In a drone's camera mount, this part hangs from the pan motor and carries the roll motor. With the camera ball's centre as datum, the pan motor's face looks down at a height of 54 mm, on the vertical axis; the roll motor's rear face stands upright 72 mm behind, on the level axis. Both have two M2.5 threads, 12 mm either side of the axis on the pan motor and 11 mm on the roll motor. The ball, 45 mm in radius, and a yoke behind it must roll freely inside. Thin leads come down through the pan motor and go on through the roll motor from behind; wherever they pass through this part, a rubber grommet made for a 12 mm hole keeps them off the cut edge. About 0.4 kg hangs on it, 7 N in a hard pull-up, and shake blurs the picture. Sixty a year.

Two faces at right angles suggest one strip with one bend: 5052 sheet, which folds without cracking at an inner radius equal to its thickness. It is laser-cut, so 60 a year need no tool.

Stiffness sets the 3 mm thickness and 36 mm width. The weight acts about 65 mm from the upright leg: 7 N × 65 mm = 0.46 N m. At the leg's cable hole 24 mm of width remains, 36 mm³, so the stress is only 13 MPa. How much shake reaches the picture is still to be tested.

Both ends are rounded about the motor axes, which trims the corners that swing. Each motor gets two 2.9 mm holes and a 12 mm hole for the leads in the middle. A third 12 mm hole, 28 mm above the roll axis, lets the leads pass to the back of the leg and enter the roll motor from behind.

CAD program (CadQuery, mm):

```python
"""Pan arm."""

import cadquery as cq

CLEAR = {2.5: 2.9, 3: 3.4, 4: 4.5, 5: 5.5, 6: 6.6}  # ISO 273 clearance holes


def both(points):
    """The points and their mirror images across the centre line."""
    return [(s * x, y) for x, y in points for s in (1, -1)]


PAN_MOTOR = (40, 14, 12)
ROLL_MOTOR = (35, 14, 11)
PAN_ARM_T = 3
PAN_ARM_W = 36
PAN_DROP = 54
YOKE_BACK = 53
YOKE_WALL = 5
PAN_ARM_Y = YOKE_BACK + YOKE_WALL + ROLL_MOTOR[1]
GIMBAL_WAY = 12


def side(y):
    """The plane at y, sketched in x and z; it faces -y."""
    return cq.Workplane("XZ", origin=(0, y, 0))


def motor_holes(motor):
    return both([(motor[2], 0)])


PAN_WIRE_Z, PAN_WIRE_D = 28, GIMBAL_WAY

t = PAN_ARM_T
top = cq.Workplane("XY", origin=(0, 0, PAN_DROP))

# the bent strip
arm = (
    cq.Workplane("YZ")
    .moveTo(0, PAN_DROP)
    .lineTo(PAN_ARM_Y - t, PAN_DROP)
    .tangentArcPoint((PAN_ARM_Y + t, PAN_DROP - 2 * t), relative=False)
    .lineTo(PAN_ARM_Y + t, 0)
    .lineTo(PAN_ARM_Y, 0)
    .lineTo(PAN_ARM_Y, PAN_DROP - 2 * t)
    .tangentArcPoint((PAN_ARM_Y - t, PAN_DROP - t), relative=False)
    .lineTo(0, PAN_DROP - t)
    .close()
    .extrude(PAN_ARM_W / 2, both=True)
)

# a round end and the motor's holes at each end
for plane, motor in ((top, PAN_MOTOR), (side(PAN_ARM_Y), ROLL_MOTOR)):
    arm = arm.union(plane.circle(PAN_ARM_W / 2).extrude(-t))
    arm = (
        arm.copyWorkplane(plane)
        .pushPoints(motor_holes(motor))
        .hole(CLEAR[2.5], t)
        .pushPoints([(0, 0)])
        .hole(PAN_WIRE_D, t)
    )
arm = arm.copyWorkplane(side(PAN_ARM_Y)).pushPoints([(0, PAN_WIRE_Z)]).hole(PAN_WIRE_D, t)

result = arm
```
